- Joins a removable tail panel to a drone's body and fairs the corner between them.
- Datum: the panel's root plane; x outward along the panel, y aft from the nose, z square to the panel, in mm. The panel rises at 36.2°; its root lies 86 from the centreline and 32 above the body's parting plane.
- Panel root: y = 1,054 to 1,296, about 27 thick.
- Its 10 mm rod at y = 1,144 enters 44 deep; a 4 mm pin at y = 1,244 enters 16.
- Its locking tab, 8 × 3, at y = 1,160, has an M3 thread 7 inside the root plane.
- A servo connector, 13 × 10 × 5, lies loose at y = 1,205.
- Body: curved thin shell, with a 19 mm hole round the rod's line and a 12 mm one for the servo's lead at y = 1,205; bulkhead face at y = 1,151.
- Air load: 35 N, 160 out. Outdoors.
- 150 a year.

The panel's 35 N at 160 mm make 5.6 N m, which the rod must hand to the body. A thin shell cannot take that, so a boss 18 mm across runs in through the shell and is cut flat to bond against the bulkhead. The rod's bore is 10.1 mm.

The pin only stops the panel from twisting. Its hole is 4.1 mm high but 5.5 mm long, along the chord, so an error in the pitch of rod and pin does not jam them. Both holes have a lead-in. Sintering holds only about ±0.3 mm, though, so with 0.1 mm of play, rod and pin could jam or rattle in holes left as sintered. The bore is therefore sintered at 9.7 mm and reamed to 10.1 mm, and the pin's hole is sintered at 3.7 × 5.1 mm and milled to 4.1 × 5.5 mm. Even a hole sintered 0.3 mm too wide leaves 0.1 mm to cut. The model has both holes at their sintered sizes.

Outside, the root section grows longer and thicker toward the body. It is then cut to the body's own surface with 0.15 mm for glue.

The tab enters a slot 0.8 mm larger each way, and an M3 screw from above locks it. Three pockets take out material; the connector lies in the rearmost.

Sintered PA12 makes the double curve, boss and pockets in one piece; it is painted outside.

CAD program (FreeCAD, mm):

```python
"""Left tail stub."""

import math

import FreeCAD as App
import Part
from FreeCAD import Vector

UP, DOWN = 1, -1
RIM = 0.7  # each skin stands square for this height at the parting: half the trailing edge's thickness
BOND = 0.15  # glue line between a skin and what it covers
CLEAR = {3: 3.4}  # clearance holes by screw size
FRONT_RIM = [(0, 0), (30, 0), (64, 33), (85, 87), (110, 143), (151, 202), (192, 248), (220, 274), (236, 281), (250, 286), (330, 314)]
REAR_RIM = [(0, 1407), (24, 1407), (44, 1362), (70, 1255), (95, 1115), (105, 980), (119, 860), (139, 790), (165, 749), (199, 728), (228, 722), (248, 724), (330, 732)]
BODY_ROWS = [  # the back: y, height, fullness, shoulder
    (0, 0, 2, 80), (0, 20, 2, 80), (30, 45, 2.1, 80), (85, 65, 2.3, 84),
    (150, 80, 2.5, 88), (220, 92, 2.9, 98), (310, 102, 3.2, 108), (450, 109, 3.3, 112),
    (620, 103, 3, 106), (740, 86, 2.6, 93), (830, 71, 2.2, 84), (960, 58, 2.1, 81),
    (1100, 49, 2.1, 84), (1240, 42, 2.2, 80), (1360, 36, 2, 80), (1407, 22, 2, 80), (1407, 0, 2, 80)]
BODY_REACH = 320  # the body's loft runs out to here, and is trimmed at the wing joints
HUMP, HUMP_BLEND = 195, 38  # half width of back and belly between the wings, and the run over which they leave the rim
BULKHEADS = {"tail": 1151}  # y of the front faces
ROOT_X = 247
WING = dict(lead=285, trail=724, foil={UP: (0.15, 0.58)}, straight=0.72)
TAIL_ROOT, DIHEDRAL = (86, 32), 36.2
TAIL = dict(lead=1054, trail=1296, foil={UP: (0.074, 0.5), DOWN: (0.074, 0.5)}, straight=0.5)
STUB_ROWS = [(-46, 1022, 1322, 1.3), (-30, 1032, 1302, 1.14), (-15, 1042, 1295, 1.03)]  # tail stub: x, leading edge, trailing edge, thickening
LOCK_PLAY = 0.8
TAIL_ROD, TAIL_PIN = dict(y=1144, d=10, depth=44), dict(y=1244, d=4, depth=16)
TAIL_BOSS_D = 18
TAIL_LOCK_AT = (-7, 1160)
TAIL_LOCK_Z = 9
TAIL_LOCK_TAB = (8, 3)
PEG_PLAY, PIN_SLOT, STUB_POCKETS = 0.1, 1.4, [(1101, 62, 18), (1182, 20, 13), (1214, 38, 8)]  # the pin's hole is a slot, so much longer than wide; pockets: y, length, height. The servo's socket lies loose in the last
PEG_STOCK = 0.4  # the holes for rod and pin are sintered so much narrower, then reamed and milled to size


def curve(points):
    spline = Part.BSplineCurve()
    spline.interpolate(Points=points, Parameters=[float(k) for k in range(len(points))])
    return spline.toShape()


def line(a, b):
    return Part.LineSegment(a, b).toShape()


def ring(top, bottom):
    """A closed section: two curves, joined by a line at each end."""
    return Part.Wire([curve(top), line(top[-1], bottom[-1]), curve(bottom[::-1]), line(bottom[0], top[0])])


def slot(x, y, long, high):
    """The outline of a slot along y, in the plane at x."""
    r = high / 2
    a = long / 2 - r
    return Part.Wire([
        Part.Arc(Vector(x, y + a, -r), Vector(x, y + a + r, 0), Vector(x, y + a, r)).toShape(),
        line(Vector(x, y + a, r), Vector(x, y - a, r)),
        Part.Arc(Vector(x, y - a, r), Vector(x, y - a - r, 0), Vector(x, y - a, -r)).toShape(),
        line(Vector(x, y - a, -r), Vector(x, y + a, -r))])


def loft(wires, ruled=False):
    return Part.makeLoft(wires, True, ruled, False, 8)


def faired(rows, times):
    """Close rows on the smooth curve that the given rows steer, from the first to the last."""
    for _ in range(times):
        middles = [[(u + v) / 2 for u, v in zip(a, b)] for a, b in zip(rows, rows[1:])]
        corners = [[(u + 6 * v + w) / 8 for u, v, w in zip(a, b, c)] for a, b, c in zip(rows, rows[1:], rows[2:])] + [rows[-1]]
        rows = [rows[0], *(row for pair in zip(middles, corners) for row in pair)]
    return rows


def between(rows, column, value):
    """The row in which a rising column has that value."""
    low, high = 0, len(rows)
    while low < high:
        middle = (low + high) // 2
        if value < rows[middle][column]:
            high = middle
        else:
            low = middle + 1
    k = min(max(low, 1), len(rows) - 1)
    a, b = rows[k - 1], rows[k]
    t = min(max((value - a[column]) / (b[column] - a[column] or 1), 0), 1)
    return [u + t * (v - u) for u, v in zip(a, b)]


def evenly(profile, marks, count):
    """Marks at which profiles lie at even steps along their face: a loft through uneven ones bulges."""
    profiles, run = [profile(mark) for mark in marks], [0]
    for a, b in zip(profiles, profiles[1:]):
        run.append(run[-1] + sum((p - q).Length for p, q in zip(a, b)))
    return [between(list(zip(marks, run)), 1, run[-1] * k / count)[0] for k in range(count + 1)]


def arch(points, skirt):
    """A half section through points, with skirts that run a little outward to beyond the parting."""
    out = (points[0] - points[-1]).normalize() * 0.05
    feet = [Vector(p.x, p.y, -skirt) + out * (way * (skirt + p.z)) for p, way in ((points[-1], -1), (points[0], 1))]
    return Part.Wire([curve(points), *(line(a, b) for a, b in zip([points[-1], *feet], [*feet, points[0]]))])


def lofted(grid, depth, skirt, axis):
    """The half body under profiles that follow each other along an axis, a depth under their face."""
    rows, last = [], len(grid) - 1
    for i, row in enumerate(grid):
        across = [b - a for a, b in zip(grid[max(i - 1, 0)], grid[min(i + 1, last)])]
        along = [b - a for a, b in zip([row[0], *row], [*row[1:], row[-1]])]
        steps = [u.cross(v).normalize() * depth for u, v in zip(across, along)]
        if i in (0, last):
            middle = steps[len(row) // 2]
            steps = [step + axis * (middle - step).dot(axis) for step in steps]
        rows.append([p - step for p, step in zip(row, steps)])
    return loft([arch(row, skirt) for row in rows])


def foil(panel, share, side):
    """Height of a section's face at a share of its chord, in chords."""
    share, (slope, bluntness) = min(max(share, 0), 1), panel["foil"][side]
    return slope * (1 - share) * (1 - max(1 - share / panel["straight"], 0) ** 3) ** bluntness


def foil_points(panel, x, lead, trail, side, thick=1.0):
    shares = [(k / 18) ** 2 for k in range(19)]
    return [Vector(x, lead + s * (trail - lead), side * (RIM + thick * (trail - lead) * foil(panel, s, side))) for s in shares]


def foil_ring(panel, x, lead, trail, thick=1.0):
    """A whole section."""
    return ring(*(foil_points(panel, x, lead, trail, side, thick) for side in (UP, DOWN)))


# The faired rows, and the faired rim: its front, its rear, and all of it in the order of y
body_rows, front_rim, rear_rim = faired(BODY_ROWS, 7), faired(FRONT_RIM, 7), faired(REAR_RIM, 7)
whole_rim = front_rim + [p for p in rear_rim[::-1] if p[0] < ROOT_X - 12]


def body_edges(x):
    return tuple(between(rim, 0, abs(x))[1] for rim in (front_rim, rear_rim))


def body_width(y):
    return max(between(whole_rim, 1, y)[0], 0.001)


def body_height(x, y, lead, trail):
    """The hump of the back: round where the rim is narrow, and run out into the wing's section where it is wide."""
    rim = body_width(y)
    high, full, shoulder = between(body_rows, 0, y)[1:]
    hump = min(rim, HUMP) - max(HUMP_BLEND - abs(rim - HUMP), 0) ** 3 / (6 * HUMP_BLEND**2)
    flare = (0.48**3 + (math.log(0.5) / math.log(1 - min(shoulder / hump, 0.9999) ** full)) ** 3) ** (1 / 3)
    share = max(1 - (abs(x) / hump) ** full, 0) ** flare
    wing = (WING["trail"] - WING["lead"]) * foil(WING, (y - lead) / (trail - lead), UP)
    return RIM + share * high + (1 - share) * wing


def body_profile(x):
    lead, trail = body_edges(x)
    ys = [lead + (trail - lead) * (1 - math.cos(math.pi * k / 40)) / 2 for k in range(41)]
    return [Vector(x, y, body_height(x, y, lead, trail) if 0 < k < 40 else RIM) for k, y in enumerate(ys)]


def body_grid():
    cuts = evenly(body_profile, range(BODY_REACH + 1), 36)
    return [body_profile(x) for x in [-x for x in cuts[:0:-1]] + cuts]


def body_half(depth=0.0, skirt=3, reach=BODY_REACH):
    """The upper half of the body out to x = ±reach, a depth under its outside."""
    return lofted([row for row in body_grid() if abs(row[0].x) < reach + 0.1], depth, skirt, Vector(1, 0, 0))


TAIL_PLACE = App.Placement(Vector(TAIL_ROOT[0], 0, TAIL_ROOT[1]), App.Rotation(Vector(0, 1, 0), -DIHEDRAL))


def make_tail_boss():
    """A round bar along x, cut flat at the tail bulkhead."""
    x, y, r = -TAIL_ROD["depth"] - 3, TAIL_ROD["y"], TAIL_BOSS_D / 2
    flat = BULKHEADS["tail"]
    z = math.sqrt(r**2 - (flat - y) ** 2)
    low, high = Vector(x, flat, -z), Vector(x, flat, z)
    outline = Part.Wire([Part.Arc(low, Vector(x, y - r, 0), high).toShape(), line(high, low)])
    return Part.Face(outline).extrude(Vector(-2 - x, 0, 0))


def make_left_tail_stub():
    """Fairs a tail panel into the body, in the panel's coordinates. Its boss reaches in to the tail bulkhead."""
    rings = [foil_ring(TAIL, *row) for row in STUB_ROWS] + [foil_ring(TAIL, 0, TAIL["lead"], TAIL["trail"])]
    stub = loft(rings)
    for y, long, high in STUB_POCKETS:
        stub = stub.cut(Part.Face(slot(0, y, long, high)).extrude(Vector(STUB_ROWS[0][0], 0, 0)))
    body = body_half(-BOND, 20, reach=150)
    body.Placement = TAIL_PLACE.inverse()
    stub = stub.cut(body).fuse(make_tail_boss())

    # socket, as sintered, and lead-in
    inward = Vector(-1, 0, 0)
    at = Vector(0, TAIL_ROD["y"], 0)
    d = TAIL_ROD["d"] + PEG_PLAY - PEG_STOCK
    stub = stub.cut(Part.makeCylinder(d / 2, TAIL_ROD["depth"] + 12, at, inward))
    d = TAIL_ROD["d"] + 1
    stub = stub.cut(Part.makeCone(d / 2, d / 2 - 1, 1, at, inward))

    y = TAIL_PIN["y"]
    d = TAIL_PIN["d"] + PEG_PLAY - PEG_STOCK
    stub = stub.cut(Part.Face(slot(0, y, d + PIN_SLOT, d)).extrude(inward * (TAIL_PIN["depth"] + 12)))
    d = TAIL_PIN["d"] + 1
    stub = stub.cut(loft([slot(0, y, d + PIN_SLOT, d), slot(-1, y, d + PIN_SLOT - 2, d - 2)], ruled=True))

    x, y = TAIL_LOCK_AT
    wide, high = TAIL_LOCK_TAB[0] + LOCK_PLAY, TAIL_LOCK_TAB[1] + LOCK_PLAY
    stub = stub.cut(Part.makeBox(28, wide, high, Vector(-14, y - wide / 2, -high / 2)))
    stub = stub.cut(Part.makeCylinder(3.25, 6, Vector(x, y, TAIL_LOCK_Z)))
    return stub.cut(Part.makeCylinder(CLEAR[3] / 2, TAIL_LOCK_Z + 6, Vector(x, y, -6)))


result = make_left_tail_stub()
Part.show(result)
```
